A model excavator's grapple swings on a cross pin under a flat bracket plate. Two of these parts carry the pin. Datum: the pin's axis.

- Pin: 4.46 mm, level, 10 mm below the plate's underside. The plate is 1.9 mm thick.
- The hanging link turns on the same pin. The corners of its body lie 8.7 mm below the axis and 4.9 mm to each side.
- The link must turn at least 85 degrees each way. This part must then stop it, before it reaches the plate.
- Load on each part: 9 N hanging, and 110 N where the link is stopped.
- The two pin holes must line up after assembly.
- Outdoors, wet and gritty.
- 400 a year.

The outline does two jobs: it holds the pin and it is the stop. I cut it from 3.04 mm 304 stainless by laser, which needs no tool and no paint.

Around the hole the end is round, with a 4.3 mm radius, leaving 2.05 mm of wall once the hole is reamed to 4.5 mm. From there two straight flanks spread to 17 mm wide, 4 mm short of the plate. The link's corner runs onto a flank after about 95 degrees. At 110 N the pin presses on the hole with 110 / (4.5 x 3.04) = 8 MPa.

The wide foot gives a long weld under the plate. A 6 mm tab goes through the plate and ends flush with its top, so the part locates itself. The pair is reamed in line after welding. The tabs have 0.25 mm of play in their slots, so by themselves the two holes can stand 0.25 mm out of line, and the pin has only 0.04 mm of play. A hole cut at its finished 4.5 mm would leave the reamer nothing to cut, so the laser cuts it at 4.2 mm. That leaves 0.15 mm a side, too little for holes 0.25 mm apart if the reamer follows one of them. So the pair is welded with a 4.1 mm pin through both holes, which keeps them within 0.1 mm of each other. The reamer then opens both to a full 4.5 mm.

CAD program (FreeCAD, mm):

```python
"""Lug."""

import math

import FreeCAD as App
import Part
from FreeCAD import Vector

BASE = 1.9
THICK = 3.04
LONG_PIN = 4.5
REAM = 0.3  # the laser's hole is so much smaller; the pair is welded on a 4.1 mm pin, then reamed in line to LONG_PIN
BASE_Y = 10
LUG_W, LUG_R, LUG_SHOULDER, LUG_TAB = 17, 4.3, 4, 6  # the lugs' flanks stop the link


def polar(centre, radius, angle):
    return (centre[0] + radius * math.cos(math.radians(angle)), centre[1] + radius * math.sin(math.radians(angle)))


def heading(a, b):
    return math.degrees(math.atan2(b[1] - a[1], b[0] - a[0]))


def tangent_point(point, centre, radius, side):
    """Where a line from the point touches the circle."""
    far = math.hypot(point[0] - centre[0], point[1] - centre[1])
    return polar(centre, radius, heading(centre, point) + side * math.degrees(math.acos(radius / far)))


LUG_SHOULDER_AT = (LUG_W / 2, BASE_Y - LUG_SHOULDER)

flank = tangent_point(LUG_SHOULDER_AT, (0, 0), LUG_R, -1)
right = [flank, LUG_SHOULDER_AT, (LUG_W / 2, BASE_Y), (LUG_TAB / 2, BASE_Y), (LUG_TAB / 2, BASE_Y + BASE)]
left = [(-x, y) for x, y in reversed(right)]
points = [Vector(x, y, 0) for x, y in right + left]

arc = Part.Arc(points[-1], Vector(0, -LUG_R, 0), points[0]).toShape()
outline = Part.Wire(Part.makePolygon(points).Edges + [arc])
lug = Part.Face(outline).extrude(Vector(0, 0, THICK))
lug = lug.cut(Part.makeCylinder((LONG_PIN - REAM) / 2, THICK + 2, Vector(0, 0, -1)))

result = lug
Part.show(result)
```
